The upper hull closes a tracked toy tank from above and carries its cannon and hit sensor. Measured from the floor midway between the wheels (x forward, z up), it meets the chassis at z = 22 on an outline 110 × 63 mm, where a lip stands 0.6 mm high and 0.55 mm inside the edge; screws come up through the chassis at (42.4, ±18) and (-48.4, ±24.5). Axle parts 9.7 and 7 mm across leave through the seam at x = -32 and 32, and a 6.6 mm tie of the gear block at x = -4.6, z = 24.6 must be held down. The barrel's four 4.4 mm bosses stand at z = 45, at x = -10 and 18.5, y = ±11.8; cap and canopy stand at z = 60.4, with 4.2 mm bosses at (-44, ±10.4) and (-20.5, ±8.6). The cannon's muzzle reaches down into the nose from x = 31.1 forward, 17.4 mm wide at z = 31 and 35.8 mm at z = 47.3. The sensor board's underside is at z = 63.2, and a finger presses it at (-27, 0); its screw hole is at (-32.3, 3.7), its 1.5 mm peg holes at (-41.5, ±5.6). Its three wires pass down at x = -36 to -31.6, y = -5.2, and the cannon's five at x = 11.5, y = -4.8 to 4.8. The 280 g tank may fall 1 m onto its roof; 100,000 a year.

A thin, tough shell with many seats suits injection-moulded ABS. The wall is 1.5 mm with 1° of draft. Everything opens up or down, so two mould halves form it without slides.

- **Seam:** a rebate takes the chassis's lip with 0.08 mm of play and keeps the edges in line. Half-round notches close over the axle parts, which can therefore be laid in the chassis first.
- **Hull screws:** four 4.4 mm bosses reach down to the seam. Their holes run up to the wall, so no thick plug of plastic is left under the visible skin.
- **Gear block:** two ribs hang from the deck and stop on the tie.
- **Cannon, canopy and cap:** rings 1.2 mm high centre their bosses, with clearance holes for screws from inside.
- **Sensor board:** one screw boss and two pegs hold it, and a 2 mm post under x = -27 takes the finger's push.

The model, in build123d:

```python
"""Upper hull."""

import math
from functools import cache
from itertools import accumulate
from build123d import *

WALL = 1.5
DRAFT, SLIGHT = 1, 0.7              # degrees of draft on walls, and on ribs, bosses and in bores
PLAY = 0.2                          # of running fits
PILOT, PILOT_DEPTH, CLEAR = 1.6, 5.6, 2.3   # for 2 x 6 mm tapping screws: pilot hole, its depth, clearance hole
BOSS = 4.4
LEAD_IN = 0.4                       # chamfer of bores, seats and spigots
RING_T, RING_H = 1, 1.2             # the ring in which a boss seats with PLAY
PEG_D = 1.4
WHEELBASE = 64
AXLE_Z = 22
SHAFT_D = 7
STUB_KEY_Y = (27.9, 29.4)
SEAM_Z = AXLE_Z
HULL_Y = 31.5
CREST = [(-55.5, 15, 22), (-53.8, 15.5, 29), (-48.5, 16, 37), (-38, 17, 42.6), (-17, 19, 49.2), (0, 19, 52), (17, 17, 53), (30, 15, 50.4), (42, 11, 42.3), (51, 7, 31.3), (54.5, 6, 22)]
CREASE = [(-54.3, 24.5, 22), (-52.7, 26, 28.6), (-47.5, 27.8, 36.4), (-38, 29.2, 41.6), (-17, 29.8, 47.8), (0, 28.4, 50.2), (17, 26.4, 51.1), (29.5, 24.8, 48.3), (41, 21.6, 40.4), (49.2, 18, 30.4), (52.6, 16.5, 22)]
SHOULDER = [(-52, 29.6, 22), (-50.5, 29.9, 27.6), (-45.6, 30.2, 34), (-37, 30.6, 38.6), (-17, 30.8, 44), (0, 30.4, 46), (16, 30, 46.6), (27.5, 29.6, 44.4), (37.5, 28.8, 38), (44.3, 27.4, 29.4), (46.8, 26.6, 22)]
FLANK = [(-47.5, 22), (-46.3, 26.2), (-42.3, 31), (-35, 34.6), (-17, 39), (0, 40), (14, 40), (24, 38), (32, 33.5), (37, 27.3), (38.5, 22)]   # (x, z) on the flat side
LIP_T, LIP_H = 0.95, 0.6            # the seam's stepped lip
DECK_Z = 45
CHANNEL = [(-15, 22.4), (3, 20.4), (20, 18.6), (60, 18.6)]   # x, half width of the deck between the shoulders
NOSE_POCKET_X, NOSE_BEVEL = 30.5, 1.2
TAIL_SCOOP = [(18, 29), (23.5, 39), (24.5, 48)]     # y, z
HULL_SCREWS = [(x, side * y) for x, y in ((42.4, 18), (-48.4, 24.5)) for side in (-1, 1)]
TOWER_Z, TOWER_FRONT, TOWER_BACK, TOWER_Y = 60.4, -15, -49.2, 15.2
BACK_LEAN = 4.2                     # degrees
RIB = [(30, 26), (29.2, 45.5), (25.8, 60.4), (13, 64.6)]   # y, z: foot, knee, shoulder and top of a rib
RIBS = [(-47.4, 3.8), (-45.2, 1.6), (-38.2, 0.8), (-36.4, 2.2), (-34.4, 0.3), (-27.9, 0), (-26, 1.8), (-23.8, 0), (-17.7, 0), (TOWER_FRONT, 2.2)]   # x, set back from the full rib
TOWER_POCKET_Y = 13.4
BACK_PANEL, BACK_PANEL_DEPTH = [(2.2, 38), (6.3, 38), (12, 51), (12, 59), (2.2, 59)], 0.5   # y, z
HEXAGON = [(8.7, 31), (17.9, 47.3), (8, 57.3)]      # y, z of the corners
BARREL_SCREWS = [(x, y) for x in (-10, 18.5) for y in (-11.8, 11.8)]
CANOPY_SCREWS = [(-4, 0), (-20.5, -8.6), (-20.5, 8.6)]
BADGE_X = -27
CAP_SCREWS = [(-44, -10.4), (-44, 10.4)]
BLOCK_TILT = 45
BEARING_D = 9.7
TIE_AT = (21.2, 17.6)
TIE_D = 6.6
BOARD_T = 1
LIGHT_WIRES_X = 11.5
SENSOR_BOARD = (-44.6, -24.5, 7.4, 63.2)
SENSOR_SCREW = (-32.3, 3.7)
SENSOR_WIRES = (-33, -5.2)
SENSOR_PEGS = [(-41.5, -5.6), (-41.5, 5.6)]


def slope(degrees):
    return math.tan(math.radians(degrees))


def both_sides(half):
    """A symmetric outline from its half; the first number of each corner changes sign."""
    return [*half, *[(-a, b) for a, b in reversed(half)]]


def both_flanks(half):
    """The same for an outline in plan, where the second number changes sign."""
    return [*half, *[(a, -b) for a, b in reversed(half)]]


def rectangle(x0, x1, y0, y1):
    return [(x0, y0), (x1, y0), (x1, y1), (x0, y1)]


def inset(corners, by):
    """The outline with every side moved inward."""
    points = [Vector(*c) for c in corners]
    way = math.copysign(1, sum(a.cross(b).Z for a, b in zip(points, points[1:] + points[:1])))
    normals = [Vector(0, 0, way).cross(b - a).normalized() for a, b in zip(points, points[1:] + points[:1])]
    moved = [p + (m + n) * (by / (1 + m.dot(n))) for p, m, n in zip(points, normals[-1:] + normals[:-1], normals)]
    return [(p.X, p.Y) for p in moved]


def outline(corners, plane=Plane.XY, radius=0):
    """A closed wire on a plane. radius: one for all corners, or one for each."""
    points = [plane.from_local_coords(c) for c in corners]
    radii = radius if isinstance(radius, (list, tuple)) else [radius] * len(points)
    bends = []
    for before, p, after, r in zip(points[-1:] + points[:-1], points, points[1:] + points[:1], radii):
        a, b = (before - p).normalized(), (after - p).normalized()
        half = math.radians(a.get_angle(b)) / 2
        bends.append((p + a * (r / math.tan(half)), p + (a + b).normalized() * (r / math.sin(half) - r), p + b * (r / math.tan(half))) if r else (p,))
    edges = []
    for bend, following in zip(bends, bends[1:] + bends[:1]):
        if len(bend) > 1:
            edges.append(Edge.make_three_point_arc(*bend))
        edges.append(Edge.make_line(bend[-1], following[0]))
    return Wire(edges)


def prism(corners, start, end, draft=DRAFT, radius=0, plane=Plane.XY):
    """An outline drawn from start to end along the plane's normal; it narrows on the way by the draft."""
    lean = abs(end - start) * slope(draft)
    far = [r and max(r - lean, 0.2) for r in radius] if isinstance(radius, (list, tuple)) else radius and max(radius - lean, 0.2)
    return Solid.make_loft([outline(corners, plane.offset(start), radius), outline(inset(corners, lean), plane.offset(end), far)], ruled=True)


def post(at, start, end, d, draft=SLIGHT, plane=Plane.XY):
    """A round post or core pin, d across at its end and wider toward its start by the draft."""
    foot = Plane(plane.from_local_coords((*at, start)), plane.x_dir, plane.z_dir * math.copysign(1, end - start))
    length = abs(end - start)
    return Solid.make_cone(d / 2 + length * slope(draft), d / 2, length, foot) if draft else Solid.make_cylinder(d / 2, length, foot)


def turned(profile):
    """A solid of revolution about z from (r, z) corners."""
    return Solid.revolve(Face(outline(profile, Plane.XZ)), 360, Axis.Z)


def standing(shape, at, z, way, plane=Plane.XY):
    """A shape that is drawn about z, set on a plane so that it points along its normal (1) or against it (-1)."""
    return shape.moved(Location(Plane(plane.from_local_coords((*at, z)), plane.x_dir, plane.z_dir * way)))


def spigot(at, start, end, d, size=LEAD_IN, plane=Plane.XY):
    """A post with a chamfered end."""
    r, length = d / 2, abs(end - start)
    profile = [(0, 0), (r + length * slope(SLIGHT), 0), (r, length - size), (r - size, length), (0, length)]
    return standing(turned(profile), at, start, math.copysign(1, end - start), plane)


def seat_ring(at, z, d, way=1):
    """A ring on the face at z, which leads a boss of that diameter in and centres it."""
    r, lean = (d + PLAY) / 2, RING_H * slope(DRAFT)
    return standing(turned([(r, -0.3), (r + RING_T + lean, -0.3), (r + RING_T, RING_H), (r + lean + LEAD_IN, RING_H), (r + lean, RING_H - LEAD_IN)]), at, z, way)


def board_peg(at, foot, seat):
    """A rest under a board, with a peg through it."""
    return post(at, foot, seat, PEG_D + 1.2) + spigot(at, seat, seat + BOARD_T + 0.5, PEG_D, 0.3)


def mirrored(shape):
    return [shape, shape.mirror(Plane.XZ)]


ACROSS = Plane((0, 0, 0), (1, 0, 0), (0, -1, 0))   # outlines in (x, z), drawn toward the tank's right
ALONG = Plane.YZ                                    # outlines in (y, z), drawn forward


def hull_rails(wall):
    """Crest, crease, shoulder and flank of the left side."""
    def flank_y(z):
        return HULL_Y - (z - SEAM_Z) * slope(DRAFT)

    rails = [[Vector(p) for p in rail] for rail in (CREST, CREASE, SHOULDER, [(x, flank_y(z), z) for x, z in FLANK])]
    steps = [0, *accumulate((b - a).length for a, b in zip(rails[1], rails[1][1:]))]
    last, edges = len(CREST) - 1, []
    for k, rail in enumerate(rails):
        points = []
        for i, p in enumerate(rail):
            run = rail[min(i + 1, last)] - rail[max(i - 1, 0)] if 0 < i < last else Vector(0, 0, -1 if i else 1)
            m = run.cross(p - rails[k - 1][i] if k else Vector(0, 1, 0)).normalized()
            n = run.cross(rails[k + 1][i] - p).normalized() if k < 3 else Vector(0, 1, 0)
            q = p - (m + n) * (wall / (1 + m.dot(n)))
            z = q.Z if 0 < i < last else SEAM_Z - bool(wall)
            points.append(Vector(q.X, flank_y(z) - wall if k == 3 else q.Y, z))
        ways = []
        for end, near, sign in ((0, 1, 1), (last, last - 1, -1)):
            chord = (points[near] - points[end]) / abs(steps[near] - steps[end])
            ways.append(Vector(chord.X * 0.15, chord.Y * (1 if k == 3 else 0.5), chord.Z) * sign)
        edges.append(Edge.make_spline(points, ways, parameters=steps, scale=False))
    return edges


@cache
def hull_skin(wall=0):
    """The shoulders and nose above the seam."""
    left = [Wire([rail, Edge.make_line(rail @ 1, rail @ 0)]) for rail in hull_rails(wall)]
    right = [wire.mirror(Plane.XZ) for wire in left]
    bands = [Shell.make_loft([left[0], right[0]], ruled=True)]
    for side in (left, right):
        bands += [Shell.make_loft(side[:2], ruled=True), Shell.make_loft(side[1:])]
    faces = [face for band in bands for face in band.faces() if face.bounding_box().size.Z > 1] + [Face(left[3]), Face(right[3])]
    rim = [edge for face in faces for edge in face.edges() if edge.bounding_box().max.Z < SEAM_Z - bool(wall) + 0.01]
    return Solid(Shell([*faces, Face(Wire(rim))])).fix()


def seam_line(wall, z, ends=0, sides=0):
    """The hull's plan at the seam, that wall inside the skin, laid at height z and drawn in at the ends and sides."""
    wire = hull_skin(wall).faces().sort_by(Axis.Z)[0].outer_wire()
    box = wire.bounding_box()
    fx, fy = 1 - 2 * ends / box.size.X, 1 - 2 * sides / box.size.Y
    return wire.transform_geometry(Matrix([[fx, 0, 0, box.center().X * (1 - fx)], [0, fy, 0, 0], [0, 0, 1, z - box.center().Z], [0, 0, 0, 1]]))


def channel(wall=0):
    """The trough between the shoulders, in which the barrel lies."""
    rows = [(x - wall * (k == 0), half + wall * 0.8) for k, (x, half) in enumerate(CHANNEL)]
    floor, rise = DECK_Z - wall, 12
    top = [(x - rise * slope(DRAFT) * (k == 0), half + rise * slope(18)) for k, (x, half) in enumerate(rows)]
    return Solid.make_loft([outline(both_flanks(rows), Plane.XY.offset(floor)), outline(both_flanks(top), Plane.XY.offset(floor + rise))], ruled=True)


def leaning(x, z, degrees):
    """A plane across the tank through (x, z) that faces forward and leans back by so many degrees."""
    return Plane((x, 0, z), (0, 1, 0), (1, 0, slope(degrees)))


def nose_pocket(wall=0):
    """The notch in the nose, in which the muzzle lies."""
    (y0, z0), (y1, z1), _ = HEXAGON
    section = inset(both_sides([(y0, z0), (y1, z1), (y1, z1 + 12)]), -wall - 0.4)
    return prism(section, NOSE_POCKET_X - 5, 60, 0, plane=ALONG).split(leaning(NOSE_POCKET_X - wall, DECK_Z, DRAFT))


def tail_scoop(wall=0):
    return prism(inset(both_sides(TAIL_SCOOP), -wall), -60, -42, 0, plane=ALONG).split(leaning(RIBS[0][0] + 0.6 + wall, 40, DRAFT), Keep.BOTTOM)


@cache
def ribs_skin(wall=0):
    """The three ribs on each side of the rear housing."""
    sections = []
    for k, (x, back) in enumerate(RIBS):
        corners = [(y, max(z, RIB[0][1])) for y, z in inset(both_sides(RIB), back + wall)]
        corners[0], corners[-1] = (corners[0][0], RIB[0][1] - wall), (corners[-1][0], RIB[0][1] - wall)
        end = (k == 0) - (k == len(RIBS) - 1)
        x += end * wall + (end == 0) * wall * 0.4 * ((k == 1) - (k == len(RIBS) - 2))
        plane = Plane((x - end * 45 * slope(DRAFT), 0, 0), (0, 1, 0), (1, 0, -end * slope(DRAFT)))
        sections.append(outline(corners, plane, [0, 0, 4.5 - wall, 0, 0, 4.5 - wall, 0, 0]))
    return Solid.make_loft(sections, ruled=True)


def column_skin(wall=0):
    """The middle of the rear housing, under the cap."""
    levels = []
    for z in (26 - wall, TOWER_Z - wall):
        drop = TOWER_Z - z
        half = TOWER_Y + drop * slope(3) - wall
        levels.append(outline(rectangle(TOWER_BACK - drop * slope(BACK_LEAN) + wall, -40, -half, half), Plane.XY.offset(z), [3.2 - wall, 0, 0, 3.2 - wall]))
    return Solid.make_loft(levels, ruled=True)


def tower_pocket(wall=0):
    half = TOWER_POCKET_Y + wall
    return prism(rectangle(-60, 0, -half, half), TOWER_Z - wall, 70, -DRAFT * 2)


@cache
def upper_skin(wall=0):
    with BuildPart() as skin:
        add(hull_skin(wall))
        add([channel(wall), tail_scoop(wall)], mode=Mode.SUBTRACT)
        add(nose_pocket(wall), mode=Mode.SUBTRACT)
        if not wall:
            chamfer([edge for edge in skin.edges().filter_by(GeomType.BSPLINE) if nose_pocket().distance_to(edge @ 0.5) < 0.01 and edge.center().X > 2 + NOSE_POCKET_X], NOSE_BEVEL)
        add(ribs_skin(wall) - tower_pocket(wall))
        add(column_skin(wall))
    return skin.part


def axle_notches(way):
    """The seam closes round the gear covers' bearings and the idler stubs; the notches open up (1) or down (-1)."""
    notches = []
    for x, r in ((-WHEELBASE / 2, BEARING_D / 2 + 0.05), (WHEELBASE / 2, SHAFT_D / 2 + 0.05)):
        corners = rectangle(x - r, x + r, AXLE_Z - way * r, AXLE_Z + way * 3)
        notches += mirrored(prism(corners, STUB_KEY_Y[1] - 0.5, 60, 0, [r - 0.02, r - 0.02, 0, 0], ACROSS))
    return notches


def block_place(side):
    """The gear block's frame for the right (-1) or left (1) track."""
    return Location(Plane((-WHEELBASE / 2, 0, AXLE_Z), (1, 0, slope(BLOCK_TILT)), (0, side, 0)))


TIE = (block_place(1) * Pos(*TIE_AT)).position      # the lower tie, which the hull grips


def tie_ribs(start, end):
    return mirrored(prism(rectangle(TIE.X - 0.75, TIE.X + 0.75, 2, 7.5), start, end, SLIGHT))


@cache
def make_upper_hull():
    with BuildPart() as hull:
        add(upper_skin())
        add(upper_skin(WALL), mode=Mode.SUBTRACT)
        # rebate for the chassis's lip
        add(Solid.extrude(Face(seam_line(WALL - LIP_T - 0.08, SEAM_Z - 1)), (0, 0, 1 + LIP_H + 0.1)), mode=Mode.SUBTRACT)
        add(axle_notches(-1), mode=Mode.SUBTRACT)
        # two sunk panels in the back, which fade out upward
        foot = BACK_PANEL[0][1]
        floor = leaning(TOWER_BACK - (TOWER_Z - foot) * slope(BACK_LEAN) + BACK_PANEL_DEPTH, foot, -(BACK_LEAN - 1.5))
        add(mirrored(prism(BACK_PANEL, -60, -45, 0, plane=ALONG).split(floor, Keep.BOTTOM)), mode=Mode.SUBTRACT)
        # bosses for the four hull screws, cored up to the wall
        add([post(at, 48, SEAM_Z, BOSS) & hull_skin(WALL / 2) for at in HULL_SCREWS])
        add([post(at, SEAM_Z, SEAM_Z + deep, PILOT - 0.12, DRAFT / 4) for at, deep in zip(HULL_SCREWS, (14.5, 14.5, 10, 10))], mode=Mode.SUBTRACT)
        # ribs that hold the gear block down
        add(tie_ribs(DECK_Z - 1, TIE.Z + TIE_D / 2))
        # the sensor board's boss and pegs, and the rest that takes a finger's push on the button
        add(post(SENSOR_SCREW, TOWER_Z - 1, SENSOR_BOARD[3], BOSS))
        add(post(SENSOR_SCREW, TOWER_Z - 1, SENSOR_BOARD[3] - PILOT_DEPTH, BOSS))
        add(post(SENSOR_SCREW, 50, 70, PILOT, 0), mode=Mode.SUBTRACT)
        add([board_peg(at, TOWER_Z - 1, SENSOR_BOARD[3]) for at in SENSOR_PEGS] + [post((BADGE_X, 0), TOWER_Z - 1, SENSOR_BOARD[3], 2)])
        # seats for the bosses of barrel, canopy and cap; the cap's are open toward the ribs
        add([seat_ring(at, DECK_Z, BOSS) for at in BARREL_SCREWS] + [seat_ring(at, TOWER_Z, BOSS - 0.2) for at in CANOPY_SCREWS[1:]])
        reach = CAP_SCREWS[1][1] + 1.2
        add([seat_ring(at, TOWER_Z, BOSS - 0.2) & prism(rectangle(-60, 0, -reach, reach), TOWER_Z - 1, 70) for at in CAP_SCREWS])
        # holes for the screws of barrel, cap and canopy, and for the two harnesses
        add([post(at, DECK_Z - 2, DECK_Z + 1, CLEAR, 0) for at in BARREL_SCREWS], mode=Mode.SUBTRACT)
        add([post(at, TOWER_Z - 2, TOWER_Z + 1, CLEAR, 0) for at in CAP_SCREWS + CANOPY_SCREWS[1:]], mode=Mode.SUBTRACT)
        add(prism(rectangle(LIGHT_WIRES_X - 3, LIGHT_WIRES_X + 3, -7, 7), DECK_Z - 2, DECK_Z + 1, 0, 1.5), mode=Mode.SUBTRACT)
        add(prism(rectangle(SENSOR_WIRES[0] - 5, SENSOR_WIRES[0] + 3.6, -9, -3.2), TOWER_Z - 2, TOWER_Z + 1, 0, 1.5), mode=Mode.SUBTRACT)
    return hull.part


result = make_upper_hull()
```
